This part closes the outboard side of a gear case on a machinery skate. The case is a 3 mm steel band whose outer faces lie 146 mm either side of the middle and 58 mm below the two roller axes, joined by 45-degree runs that are also 58 mm from the axes; it is open at the top, 79.5 mm above them. The axes are 88 mm either side of the middle. After the case is mounted, gears of 107 mm tip diameter must pass in, and a round nose of the same diameter on each roller, 7 mm long, then turns in the opening. A pinion's teeth reach 56 mm above the roller axes at the middle. The case has to be greased from this side and keep dust out. Yearly need: 400.

The gears go in last, so the shield can't be one closed plate. It has two round openings, and the roller noses then fill them. At 109 mm each opening leaves 1 mm all round the 107 mm gear and nose. That is enough to assemble through, and narrow enough to act as a gap seal for grease.

The outline matches the band's outer faces, so the plate can be welded round its edge. A flat laser-cut blank of 3 mm S235 suits the band it joins, and leaves 4 mm of the 7 mm nose standing clear outside.

For grease there is one tapped M6 hole on the middle line, 61 mm above the axes. Its lower edge is at 58 mm, so a nipple's thread passes about 2 mm above the pinion's teeth. Tumbling takes the burr off the cut edges before welding and painting.

The model, in build123d:

```python
"""Gear shield. It is welded onto the band. The roller gears go in through its holes, and the cores' noses then shut them to a gap seal.

Own x runs from the middle and own y up from the floor, which is 70 mm below the roller axes; the names and cover_line call these two y and z.
"""

from collections import namedtuple
from math import radians, tan
from build123d import *

DECK_TOP = 170
DECK_T = 20  # the skate's deck lies over the open top of the case
DECK_Z = DECK_TOP - DECK_T
END_PLAY = 0.5
ROLLER_D = 140
AXLE_Y = 88
AXLE_Z = ROLLER_D / 2
Teeth = namedtuple("Teeth", "count module shift topping angle backlash", defaults=(0, 0, 20, 0.2))
ROLLER_TEETH = Teeth(35, 3, -0.5, topping=1)
COVER_T = 3
COVER_R = 58
COVER_TOP = DECK_Z - END_PLAY
SHIELD_GAP = 1
SHIELD_NIPPLE = (0, 131)


def disc(d, z0, z1, at=(0, 0), mode=Mode.ADD):
    """A cylinder along z, added to or cut from the piece that is being built."""
    with Locations((*at, (z0 + z1) / 2)):
        Cylinder(d / 2, abs(z1 - z0), mode=mode)


def bore(d, z0, z1, *places):
    for at in places or [(0, 0)]:
        disc(d, z0, z1, at, Mode.SUBTRACT)


def outline(points, plane=Plane.XY, radius=0):
    with BuildSketch(plane) as sketch:
        Polygon(*points, align=None)
        if radius:
            fillet(sketch.vertices(), radius)
    return sketch.sketch


def tip_d(teeth):
    return teeth.module * (teeth.count + 2 + 2 * teeth.shift) - teeth.topping


def cover_line(radius):
    """The final drive's case from one top edge to the other (y, z): upright, at 45 degrees and level, each at this radius from an axle."""
    corner = radius * tan(radians(22.5))
    half = [(AXLE_Y + radius, COVER_TOP), (AXLE_Y + radius, AXLE_Z - corner), (AXLE_Y + corner, AXLE_Z - radius)]
    return [(-y, z) for y, z in half] + half[::-1]


AXLES = [(-AXLE_Y, AXLE_Z), (AXLE_Y, AXLE_Z)]
SHIELD_HOLE_D = tip_d(ROLLER_TEETH) + 2 * SHIELD_GAP

with BuildPart() as part:
    extrude(outline(cover_line(COVER_R)), COVER_T)
    bore(SHIELD_HOLE_D, 0, COVER_T, *AXLES)
    bore(6, 0, COVER_T, SHIELD_NIPPLE)

result = part.part
```
